A servo reads its output angle with a potentiometer, and this small part joins the two shafts. Take the lower end of the output shaft as zero. That shaft is 5 mm across, with a slot 1.6 mm wide and 1.5 mm deep across its end. The potentiometer's shaft comes up from below: its 3 mm shoulder is at -2.25 mm, and a blade 1.2 mm thick, 3 mm wide and 1.1 mm high stands on it. At mid-travel the blade lies at right angles to the slot. The part turns 95 degrees each way in an 8 mm hole and carries only the sensor's friction, but any lost motion shows up as steering error. The two axes may be a few hundredths of a millimetre apart. Plan for 1,500 a year.

Lost motion is the enemy here, and ordinary moulding tolerances would leave some in both joints. So tongue and socket are made loose, and small crush ribs take up the slack.

The tongue is 1.4 mm thick, 4.4 mm long and 1.5 mm high. Four ribs bring it to 1.7 mm across, 0.1 mm more than the slot. The socket is 3.4 x 1.4 mm and 1.2 mm deep, and its four ribs leave 1.1 mm for the 1.2 mm blade. Chamfers on the tongue and at the socket's mouth guide assembly.

Tongue and socket stand crosswise, so the part can give a little in both directions if the axes are not quite in line. The disc between them is 5.4 mm across and 2 mm thick. It leaves 0.25 mm to the output shaft, which therefore cannot press on the sensor. Acetal slides well, and the shape moulds between two plates without slides.

CAD program (CadQuery, mm):

```python
"""Sensor coupling. A tongue above for the shaft's slot, and a socket across it below for the sensor's blade.

z = 0 is the underside of the disc, which lies 2.25 mm below the end of the output shaft.
"""

import cadquery as cq

LEAD_IN, SMALL_LEAD_IN = 0.3, 0.15  # chamfers on the tongue's end and at the socket's mouth
CLEAR = 0.2
SLOT_WIDTH = 1.6
SENSOR_SHAFT_D, BLADE, BLADE_HIGH = 3, 1.2, 1.2
COUPLING_D = 5.4
COUPLING_HIGH = 2
TONGUE_LENGTH = 4.4
TONGUE_HIGH = 1.5
RIB_D, RIB_CRUSH, TONGUE_RIBS, SOCKET_RIBS = 0.7, 0.1, 3, 1.8  # crush ribs take out all slack; the last two are pitches

tongue = (
    cq.Workplane("XY", origin=(0, 0, COUPLING_HIGH))
    .rect(SLOT_WIDTH - CLEAR, TONGUE_LENGTH)
    .extrude(TONGUE_HIGH)
    .edges("|Z")
    .fillet(LEAD_IN + 0.1)
    .faces(">Z")
    .edges()
    .chamfer(LEAD_IN)
)
socket = cq.Workplane("XY").rect(SENSOR_SHAFT_D + 2 * CLEAR, BLADE + CLEAR).extrude(BLADE_HIGH)

# Crush ribs, each with a lead-in at its free end
tongue_ribs = (
    cq.Workplane("XY", origin=(0, 0, COUPLING_HIGH))
    .rarray(SLOT_WIDTH + RIB_CRUSH - RIB_D, TONGUE_RIBS, 2, 2)
    .circle(RIB_D / 2)
    .extrude(TONGUE_HIGH - LEAD_IN)
    .faces(">Z")
    .edges()
    .chamfer(RIB_D / 3)
)
socket_ribs = (
    cq.Workplane("XY", origin=(0, 0, BLADE_HIGH))
    .rarray(SOCKET_RIBS, BLADE - RIB_CRUSH + RIB_D, 2, 2)
    .circle(RIB_D / 2)
    .extrude(-(BLADE_HIGH - SMALL_LEAD_IN))
    .faces("<Z")
    .edges()
    .chamfer(RIB_D / 3)
)

coupling = (
    cq.Workplane("XY")
    .circle(COUPLING_D / 2)
    .extrude(COUPLING_HIGH)
    .union(tongue)
    .cut(socket)
    .faces("<Z")
    .edges("%LINE")
    .chamfer(SMALL_LEAD_IN)
    .union(tongue_ribs)
    .union(socket_ribs)
)

result = coupling
```
